In the DC case of a telecom power system one live conductor, at up to 58 V, takes 375 A from a riser and passes it on to a load contactor, a battery contactor and a row of priority breakers. All four neighbours are 40 mm wide copper ends that lap on top of it with an M8 bolt each; along its length from the case's middle they sit at -117 (load), -25 (riser), 126 (battery) and 182 mm (priority), each over an insulator with an M8 thread. A sense lead with an M4 ring tag also needs a place between riser and battery. Indoor air, 2,000 pieces a year.

All joints lie on one line, so a straight flat bar is enough: no bends, sawn from stock copper strip, drilled, tapped and tinned.

Stock 40 x 4 mm matches the ends that lap on it and carries 375 / 160 = 2.3 A/mm². The weakest section is at a 9 mm bolt hole, where 31 x 4 = 124 mm² is left: 3.0 A/mm² even with the full current.

The bar runs 20 mm past the outer holes, so the end joints also lap over their neighbours' full 40 mm width. That makes it 339 mm long. One M4 thread at 70 mm takes the sense lead; tapped straight into the 4 mm copper, it needs no separate nut.

CAD program (OpenSCAD, mm):

```openscad
// Negative busbar.

$fn = 96;

t_bus = 4;
bolt_hole_m8 = 9;
riser_y = 25;
bus_w = 40;
shunt_span = 90;
load_y = -117;
battery_y = 36;
priority_y = 182;
disconnect_y = battery_y + shunt_span;
bus_y = [load_y, -riser_y, disconnect_y, priority_y];
bus_tap_y = 70;
bus_tap_d = 4;
eps = 0.01;

module hole(y, d) {
    translate([0, y, -eps])
        cylinder(h = t_bus + 2 * eps, d = d);
}

module bar() {
    difference() {
        translate([-bus_w / 2, load_y - bus_w / 2, 0])
            cube([bus_w, priority_y - load_y + bus_w, t_bus]);
        for (y = bus_y)
            hole(y, bolt_hole_m8);
        hole(bus_tap_y, bus_tap_d);
    }
}

bar();
```
